At the nose of a survey helicopter, a camera pack or ballast bag of up to 5 kg hangs between two rails in four soft gel bushes. From the middle of the bush pattern, their centres lie 89 mm to each side and 98 mm fore and aft. Each bush has a 9 mm neck for a wall of 1.5 mm. The load is up to 150 mm wide, sits below the bushes and is tied down with two 25 mm straps, 56 mm apart. The ballast bag weighs 3 kg and is 55 mm high; it reaches from 112 mm ahead of the bushes' middle to 55 mm aft. A whip antenna with a 6 mm thread points down from the floor, 56 mm left and 64 mm aft. Design the carrier, 40 a year; its mass rides far ahead of the mast.

Sheet suits both the bushes and the volume, so the carrier is one blank of 1.5 mm 5052, laser-cut and bent with a 2 mm inner radius, which this alloy takes without cracking.

The floor is 154 mm wide between the sides, and its underside hangs 60 mm below the tabs' top. The sides are only 22 mm high along the load. At their ends they rise as narrow arms to four tabs, 18 mm wide, each with a 9 mm hole for a bush neck. At rest each tab carries 12.3 N, 11 mm out from the side: 12.3 × 11.3 / (18 × 1.5²/6) = 21 MPa.

Two slots of 27 × 16 mm pass the straps, and a 6.5 mm hole takes the antenna. The slender arms save weight but are weak sideways. A rear one is 16.8 mm wide at its foot, 77 mm from the bush, and the sheet yields at about 193 MPa in temper H32. I estimate that a knock of 193 × (16.8 × 1.5²/6) / 77 = 16 N on its free end could bend it, which has to be tested with the tray hung in its bushes.

CAD program (build123d, mm):

```python
"""Payload tray.

x points to the aircraft's left, y aft, z up. The mast stands on x = y = 0, so the middle of the bush pattern lies at y = -485; the floor's underside is z = 0.
"""

from build123d import *

RAIL_X = 104
RAIL_Z = 486
BLOCK_Y = (-583, -387)
BLOCK_H = 20
BLOCK_SCREW = 15
GEL_NECK = 9
GEL_ABOVE = 2
FENDER = (4.3, 15, 1)
SHEET_T, BEND_R = 1.5, 2
CARRIER_X, CARRIER_Z, CARRIER_Y, CARRIER_TAB = 77, 403, (-548, -412), 98
BAG_Y = (-592, -430)
BELT_X = 28
WEBBING = 25
ANTENNA_AT = (56, -421)
Z = Vector(0, 0, 1)
SIDES = (1, -1)
UP = (Align.CENTER, Align.CENTER, Align.MIN)


def boss(d, at, way, length, mode=Mode.ADD):
    with Locations(Plane(at, z_dir=way)):
        Cylinder(d / 2, length, align=UP, mode=mode)


def hole(d, at, way, depth):
    boss(d, at, way, depth, Mode.SUBTRACT)


def prism(face, plane, low, high, mode=Mode.ADD):
    extrude(plane.offset(low) * face, amount=high - low, dir=plane.z_dir, mode=mode)


def outline(*corners):
    """A face through corners (x, y) or (x, y, radius)."""
    with BuildSketch() as sketch:
        Polygon(*[c[:2] for c in corners], align=None)
        for x, y, r in (c for c in corners if len(c) > 2):
            fillet(sketch.vertices().sort_by_distance((x, y, 0))[0], r)
    return sketch.sketch


def sheet_section(*corners, t=SHEET_T, r=BEND_R):
    """A strip of sheet along its middle line, bent at each inner corner."""
    with BuildSketch() as strip:
        with BuildLine():
            FilletPolyline(*corners, radius=r + t / 2)
        trace(line_width=t)
    return strip.sketch


CARRIER_RISE, TAB_W, CARRIER_SIDE = RAIL_Z - BLOCK_H - FENDER[2] - GEL_ABOVE - CARRIER_Z, 18, 22


def carrier_side(low, knee, high):
    """The tray's side: stations along the aircraft, against three heights."""
    (front, rear), (a, b), w = CARRIER_Y, BLOCK_Y, TAB_W / 2
    return [(front, low), (rear, low), (rear, low + 10), (rear - 36, low + 10), (b + w, knee - 4), (b + w, high), (b - w, high), (b - w, knee),
            (rear - 50, low + CARRIER_SIDE), (front + 20, low + CARRIER_SIDE), (a + w, knee), (a + w, high), (a - w, high), (a - w, knee - 4), (front, low + 10)]


def carrier_floor_cuts():
    with BuildSketch() as cuts:
        with Locations(*[(side * BELT_X, BAG_Y[1] - 19) for side in SIDES]):
            RectangleRounded(WEBBING + 2, 16, 1)
        with Locations(ANTENNA_AT):
            Circle(3.25)  # clears the antenna's 6 mm thread
    return cuts.sketch


x, top = CARRIER_X + SHEET_T / 2, CARRIER_RISE - SHEET_T / 2
with BuildPart() as tray:
    prism(sheet_section((-CARRIER_TAB, top), (-x, top), (-x, SHEET_T / 2), (x, SHEET_T / 2), (x, top), (CARRIER_TAB, top)), Plane.XZ, 300, 700)
    prism(outline(*carrier_side(0, CARRIER_RISE - 8, CARRIER_RISE)), Plane.YZ, -CARRIER_TAB, CARRIER_TAB, Mode.INTERSECT)
    prism(carrier_floor_cuts(), Plane.XY, 0, SHEET_T, Mode.SUBTRACT)
    for side in SIDES:
        for y in BLOCK_Y:
            hole(GEL_NECK, (side * (RAIL_X - BLOCK_SCREW), y, CARRIER_RISE), -Z, SHEET_T)

result = tray.part
```
